This plate joins a gripper's adapter to the end of a robot. On the robot's side there are four M5 threads, 9 mm deep, on a 40 mm circle at 45°, and two 5 mm dowels, 5 mm proud, at 19 and 20 mm on opposite sides of the centre. On the other side, the adapter is 88 mm in diameter, centres on a 60 mm bore at most 22 mm deep, and is held by four M5 screws on a 75 mm circle at 45°, which come from the gripper's end. Hoses pass through the middle, in a 17 mm passage. The wrist can load the joint with 23 N m. Every gram counts against the robot's payload, and the gripper must return to the same place after removal. 1,500 a year are needed.

The plate is round and has to be light and true, so it is turned from 6061-T6, then drilled and milled.

It is 88 mm across and 14 mm thick, with a 2 mm spigot that centres the adapter. A 55 mm recess lowers the seat of the robot-side screws to 10 mm above the underside, so their heads stay below the spigot's top and M5 × 16 screws reach 6 mm into the robot. The 23 N m pull the worst of them with 4 × 23 / (4 × 0.04) = 575 N. The adapter's screws have threads through the full 14 mm.

One dowel has a reamed hole and fixes the place. The other has a slot, 6 mm long, which only stops rotation, so the dowels' spacing cannot jam the plate.

A third dowel fixes the gripper's own angle. The adapter covers the robot-side screws, so the gripper comes off at the spigot and leaves the plate behind. Alone, its M5 screws in 5.5 mm holes would let it go back up to 0.25 / 37.5 = 0.0067 rad, or 0.4°, off to either side. So the rim has a reamed 5 mm hole, 5 mm deep, for a dowel that stands 5 mm proud. It lies on a 74 mm circle, 63° anticlockwise from the robot's dowel at 20 mm, seen from the gripper. The adapter's designer is asked to leave the adapter solid there, with a radial slot for the dowel, 6 mm long, 5.02 mm wide and 6 mm deep. That leaves 0.01 / 37 = 0.0003 rad, or 0.02°, to either side.

Fifteen blind holes of 10 mm, between the adapter's threads, take out 38 g. They leave a 2 mm floor. The 28 mm bore clears the hoses.

The model, in build123d:

```python
"""Tool plate."""

import math
from collections import namedtuple
from build123d import *

PITCH = {2.5: 0.45, 3: 0.5, 4: 0.7, 5: 0.8, 8: 1.25, 12: 1.75, 20: 1}
CLEAR = {2.5: 2.9, 3: 3.4, 4: 4.5, 5: 5.5, 8: 9, 12: 13.5}
LEAD_IN = 0.5
PILOT_PLAY = 0.03
Holes = namedtuple("Holes", "plane points d depth kind")  # kind: drill, flat, sink, ream, tap, or tap through


def circle(pcd, count, start=0):
    return [polar(pcd / 2, start + 360 * k / count) for k in range(count)]


def polar(radius, angle):
    return radius * math.cos(math.radians(angle)), radius * math.sin(math.radians(angle))


def plane(origin, x_dir, z_dir):
    return Plane(origin=origin, x_dir=x_dir, z_dir=z_dir)


X = Vector(1, 0, 0)
Z = Vector(0, 0, 1)
TOOL_THREADS, TOOL_DOWELS = circle(40, 4, 45), [(-19, 0), (20, 0)]
ADAPTER_D = 88
TOOL_PLATE_T = 14
ADAPTER_BORE = 28
ADAPTER_SCREWS, ADAPTER_SPIGOT = circle(75, 4, 45), (60, 2)


def turned(profile, at=Plane.XY, mode=Mode.ADD):
    """A profile of radii and heights, revolved about the plane's normal."""
    outline = Wire.make_polygon([at.from_local_coords((r, 0, z)) for r, z in profile])
    revolve(Face(outline), Axis(at.origin, at.z_dir), mode=mode)


def drill(*groups):
    """Holes below their plane. A blind thread's core hole goes four pitches deeper, a reamed hole's a millimetre."""
    tools = []
    for at, points, d, depth, kind in groups:
        profile = [(d / 2, 0), (d / 2, -depth)]
        if kind == "tap":
            profile += [((d - PITCH[d]) / 2, -depth), ((d - PITCH[d]) / 2, -depth - 4 * PITCH[d])]
        if kind == "ream":
            profile += [(d / 2 - 0.1, -depth), (d / 2 - 0.1, -depth - 1), (0.3, -depth - 1 - 0.17 * d)]
        if kind == "sink":
            profile = [(d, 0), (d / 2, -d / 2), (d / 2, -depth)]
        outline = Wire.make_polygon([(r, 0, z) for r, z in [(0, 0), *profile, (0, profile[-1][1])]])
        tool = Solid.revolve(Face(outline), 360, Axis.Z)
        tools += [tool.moved(at.location * Pos(*point[:2]) * Rot(0, 0, 20)) for point in points]
    add(tools, mode=Mode.SUBTRACT)


def turned_and_drilled(outside, inside, holes):
    with BuildPart() as ring:
        turned(outside + inside[::-1])
        for group in holes:
            drill(group)
    return ring.part


ADAPTER_SINK = 6
SINK_D = 55
LIGHTENING_D, LIGHTENING_FLOOR = 10, 2  # blind holes between the screws take weight off the arm
RIM_LIGHTENING, NECK_LIGHTENING = ([spot for k, spot in enumerate(ring) if k % 5] for ring in (circle(74, 20, 45), circle(44, 10, 90)))
ADAPTER_DOWEL, *RIM_LIGHTENING = RIM_LIGHTENING  # the first spot on the rim takes the dowel that fixes the adapter's angle
TOOL_PLATE_TOP, UNDERSIDE = TOOL_PLATE_T + ADAPTER_SPIGOT[1], plane((0, 0, 0), X, -Z)
DOWEL_DEPTH, DOWEL_SLOT = 6, (6, 5.02)  # one dowel locates the tool plate; the other, in a slot, only keeps it from turning
TOOL_PLATE_OUTSIDE = [(ADAPTER_SPIGOT[0] / 2 - LEAD_IN, TOOL_PLATE_TOP), (ADAPTER_SPIGOT[0] / 2 - PILOT_PLAY, TOOL_PLATE_TOP - LEAD_IN), (ADAPTER_SPIGOT[0] / 2 - PILOT_PLAY, TOOL_PLATE_T),
                      (ADAPTER_D / 2 - LEAD_IN, TOOL_PLATE_T), (ADAPTER_D / 2, TOOL_PLATE_T - LEAD_IN), (ADAPTER_D / 2, LEAD_IN), (ADAPTER_D / 2 - LEAD_IN, 0)]
TOOL_PLATE_INSIDE = [(SINK_D / 2, TOOL_PLATE_TOP), (SINK_D / 2, TOOL_PLATE_TOP - ADAPTER_SINK), (ADAPTER_BORE / 2, TOOL_PLATE_TOP - ADAPTER_SINK), (ADAPTER_BORE / 2, 0)]
TOOL_PLATE_HOLES = [Holes(Plane.XY.offset(TOOL_PLATE_TOP), TOOL_THREADS, CLEAR[5], TOOL_PLATE_TOP, "drill"),
                    Holes(Plane.XY.offset(TOOL_PLATE_T), ADAPTER_SCREWS, 5, TOOL_PLATE_T, "tap through"), Holes(UNDERSIDE, TOOL_DOWELS[:1], 5, DOWEL_DEPTH, "ream"),
                    Holes(Plane.XY.offset(TOOL_PLATE_T), RIM_LIGHTENING, LIGHTENING_D, TOOL_PLATE_T - LIGHTENING_FLOOR, "flat"),
                    Holes(Plane.XY.offset(TOOL_PLATE_T), [ADAPTER_DOWEL], 5, 5, "ream")]

with BuildPart() as plate:
    add(turned_and_drilled(TOOL_PLATE_OUTSIDE, TOOL_PLATE_INSIDE, TOOL_PLATE_HOLES))
    with BuildSketch(), Locations(TOOL_DOWELS[1]):
        SlotOverall(*DOWEL_SLOT)
    extrude(amount=DOWEL_DEPTH, mode=Mode.SUBTRACT)

result = plate.part
```
